Inside a sealed 42 mm bore, a small gear motor must be held square to the inner face of an end cap. The motor has a boss 10 mm in diameter and 2.5 high, and two M3 threads 20 mm apart. The cap has two M3 threads 32 mm apart, on a line at right angles to the motor's. A thrust bearing, 16 mm outside and 8 inside, sits on the same axis in the cap's 18 mm recess, between this part and the shoulder of the drive pin, which pushes it towards the motor with 240 N at full depth. Motor torque peaks at 2 N m. The space is dry, and 100 are made a year.

The 240 N must go into the cap and not into the gearbox, so this plate serves as both motor mount and bearing seat. It is a 41 mm disc of 4 mm 6061, laser cut, then drilled and countersunk. In the dry it needs no coating.

A middle hole of 10.2 centres the motor's boss. As the boss is only 2.5 high, it stays below the bearing's face. The bearing's washer rests on the ring of metal round that hole and reaches over the edge of the motor screws' heads. Those two holes are therefore countersunk.

Two screws at 32 mm hold the plate to the cap, with 120 N on each. Across the plate's weakest line, through the bore and both countersinks, bending is about 1,430 N mm on at least 46 mm³, or at most 31 MPa. The disc clears the housing's bore by 0.5 mm all round.

The model, in build123d:

```python
"""Motor plate."""

from collections import namedtuple
from build123d import *

DOWN = (0, 0, -1)
CLEARANCE = {3: 3.4, 4: 4.5, 5: 5.5, 6: 6.6, 8: 9}
SUNK_HEAD = 2.24  # ISO 10642: head over thread diameter
DRILL_POINT = 0.182  # length of a 140 degree point over its diameter
Holes = namedtuple("Holes", "spots way d depth through tap thread sink bore ream", defaults=(True, 0, 0, 0, None, False))


def countersunk(m, spots, way, depth):
    return Holes(spots, way, CLEARANCE[m], depth, sink=SUNK_HEAD * m)


SERVO_BOSS = 10
SERVO_SCREWS = [(0, 10), (0, -10)]
MOTOR_PLATE_T, MOTOR_PLATE_R, MOTOR_PLATE_SCREWS = 4, 20.5, [(16, 0), (-16, 0)]
MOTOR_PLATE_HOLES = [countersunk(3, [(*p, MOTOR_PLATE_T) for p in SERVO_SCREWS], DOWN, MOTOR_PLATE_T), Holes([(*p, MOTOR_PLATE_T) for p in MOTOR_PLATE_SCREWS], DOWN, CLEARANCE[3], MOTOR_PLATE_T),
                     Holes([(0, 0, MOTOR_PLATE_T)], DOWN, SERVO_BOSS + 0.2, MOTOR_PLATE_T)]


def outline(points, plane=Plane.XY):
    """A closed sketch through (u, v) or (u, v, corner radius)."""
    if sum(a[0] * b[1] - a[1] * b[0] for a, b in zip(points, [*points[1:], points[0]])) < 0:
        points = points[::-1]
    with BuildSketch(plane) as sketch:
        Polygon(*(p[:2] for p in points), align=None)
        for u, v, radius in (p for p in points if len(p) == 3 and p[2]):
            fillet(sketch.vertices().sort_by_distance((u, v, 0))[0], radius)
    return sketch.sketch


def turn(profile, mode=Mode.ADD):
    """Revolves (radius, z) about z."""
    revolve(outline(profile, Plane.XZ), Axis.Z, mode=mode)


def rod(d, start, end, mode=Mode.ADD):
    with Locations((0, 0, (start + end) / 2)):
        Cylinder(d / 2, abs(end - start), mode=mode)


def drill(table):
    """Cuts each set of holes, with its countersink or counterbore, its thread at the major diameter, and its point."""
    for holes in table:
        r = (holes.tap or holes.d) / 2
        wall = [(r, 0)]
        if holes.sink:
            wall = [(holes.sink / 2, 0), (r, holes.sink / 2 - r)]
        if holes.bore:
            wall = [(holes.bore[0] / 2, 0), (holes.bore[0] / 2, holes.bore[1]), (r, holes.bore[1])]
        if holes.tap and not holes.through:
            wall += [(r, holes.thread), (holes.d / 2, holes.thread)]
        wall += [(wall[-1][0], holes.depth), (0, holes.depth + (0 if holes.through else DRILL_POINT * holes.d))]
        with BuildPart(mode=Mode.PRIVATE) as cutter:
            turn([(0, 0), *wall])
        with Locations(*(Plane(spot, z_dir=holes.way) for spot in holes.spots)):
            add(cutter.part, mode=Mode.SUBTRACT)


with BuildPart() as part:
    rod(2 * MOTOR_PLATE_R, 0, MOTOR_PLATE_T)
    drill(MOTOR_PLATE_HOLES)

result = part.part
```
